- Keeps the end of a toothed drive belt in its anchor on a robot's beam.
- Anchor: aluminium, with a flat top and a grooved ridge 16 mm wide and 40 mm long that takes eight belt teeth, pitch 5 mm. Datum: the middle of the ridge.
- Belt: AT5, 16 mm wide, flanks leaning 25 degrees. With its teeth home, its back lies 2.8 mm above the anchor's flat top.
- Four M3 threads in the anchor, at 11 mm to each side and 12 mm each way along the belt.
- Load: up to 1,050 N along the belt, many times a minute.
- The belt is changed on site, so the grip must not depend on how hard the fitter tightens the screws.
- Moulding hall, some oil. 300 a year.

Leaning flanks turn belt pull into lift: 1,050 N × tan 25° is about 490 N trying to raise the teeth out of their grooves, or 120 N on each of four M3 screws. The keeper only has to stop that lift; the grooves take the pull.

A channel 16.4 mm wide and 2.8 mm deep holds the belt's back down just as the lands beside it meet the anchor's flat top. The screws then clamp metal on metal, so overtightening cannot crush the belt, and a loose belt back cannot creep up.

Over the channel 3.2 mm of steel is left. Across the 22 mm between the screws, 490 N bends it to about 40 MPa. The keeper covers all eight teeth, 40 mm, and is 28 mm wide to take the screws.

Bright flat bar, 6 mm thick, already has its two faces, so the work is sawing, milling one straight channel and drilling. Zinc plating handles the oil.

The part in CadQuery (millimetres):

```python
"""Belt keeper."""

import cadquery as cq

BELT_PITCH = 5
BELT_W = 16
BELT_BACK = 1.5
GROOVE_H = 1.3
Y_GRIP = 8 * BELT_PITCH
CLAMP_SCREWS = 22
CLAMP_W, CHANNEL_W, CHANNEL_H = CLAMP_SCREWS + 6, BELT_W + 0.4, BELT_BACK + GROOVE_H
STANDING = (True, True, False)
CLEARANCE = {2.5: 2.9, 3: 3.4, 4: 4.5, 5: 5.5, 6: 6.6, 8: 9}


def span(size, middle=0):
    return middle - size / 2, middle + size / 2


KEEPER_T = 6
KEEPER_SCREWS = [(x, y) for x in span(CLAMP_SCREWS) for y in span(24)]

keeper = (
    cq.Workplane("XY")
    .box(CLAMP_W, Y_GRIP, KEEPER_T, centered=STANDING)
    .cut(cq.Workplane("XY").box(CHANNEL_W, Y_GRIP, CHANNEL_H, centered=STANDING))
    .faces(">Z")
    .workplane(origin=(0, 0, KEEPER_T))
    .pushPoints(KEEPER_SCREWS)
    .hole(CLEARANCE[3])
)

result = keeper
```
